Stray magnetic fields would upset a motor's angle sensor, so this shell covers the sensor board and its magnet. It stands on a plastic foot 48 mm across, whose upper face is the datum. A tube 30.8 mm across rises from that foot and carries a 30 mm board, its top at 15.6 mm. On the board, 8 mm above the motor's axis, a socket of 8 × 3.7 mm reaches 20.3 mm, with side ears 11.4 mm across that end 3 mm over the board. The lead is plugged in after the shell is on. Two M3 screws, 21 mm above and below the axis, hold foot and shell together. The free space is 49 mm across and 22 mm high, at about 100 °C. Make 50,000 a year.

Screening a steady field takes iron, not aluminium, and DC01 strip is both magnetic and made for drawing. The shell is a flanged cup, 0.5 mm thick and zinc plated against rust.

Its bore of 31.4 mm clears the tube by 0.3 mm a side. Inside it is 19.5 mm deep, which leaves 3.9 mm over the board and 0.9 mm over the socket's ears. The blank is about 70 mm across for a cup of 32 mm. That ratio, near 2.2, is more than one draw bears, so it takes two. The 2 mm inner corner radius helps the steel flow.

The 48 mm brim matches the foot and has two 3.4 mm holes, so the existing screws hold the shell. An 11.5 × 7.5 mm window lets the socket through with at least 1.75 mm all round. The plug goes in from outside, and the opening stays small.

CAD program (CadQuery, mm):

```python
"""Encoder shell."""

import cadquery as cq

m3_clear = 3.4
boss_circle_r = 21
seat_d = 48
socket_y = 8
shell_t, shell_bore, shell_depth, shell_r, shell_window, shell_window_r = 0.5, 31.4, 19.5, 2, (11.5, 7.5), 1.5

seat_screw_spots = [(0, boss_circle_r), (0, -boss_circle_r)]

r = shell_bore / 2
bend_r = shell_r + shell_t

shell = (
    cq.Workplane("XZ")
    # inner face, from the top down to the brim
    .moveTo(0, shell_depth)
    .lineTo(r - shell_r, shell_depth)
    .tangentArcPoint((r, shell_depth - shell_r), relative=False)
    .lineTo(r, bend_r)
    .tangentArcPoint((r + bend_r, 0), relative=False)
    .lineTo(seat_d / 2, 0)
    # outer face, back up to the top
    .lineTo(seat_d / 2, shell_t)
    .lineTo(r + bend_r, shell_t)
    .tangentArcPoint((r + shell_t, bend_r), relative=False)
    .lineTo(r + shell_t, shell_depth - shell_r)
    .tangentArcPoint((r - shell_r, shell_depth + shell_t), relative=False)
    .lineTo(0, shell_depth + shell_t)
    .close()
    .revolve(360, (0, 0, 0), (0, 1, 0))
)

screw_holes = cq.Workplane("XY").pushPoints(seat_screw_spots).circle(m3_clear / 2).extrude(shell_t)

window = (
    cq.Workplane("XY", origin=(0, socket_y, shell_depth))
    .rect(*shell_window)
    .extrude(shell_t)
    .edges("|Z")
    .fillet(shell_window_r)
)

result = shell.cut(screw_holes).cut(window)
```
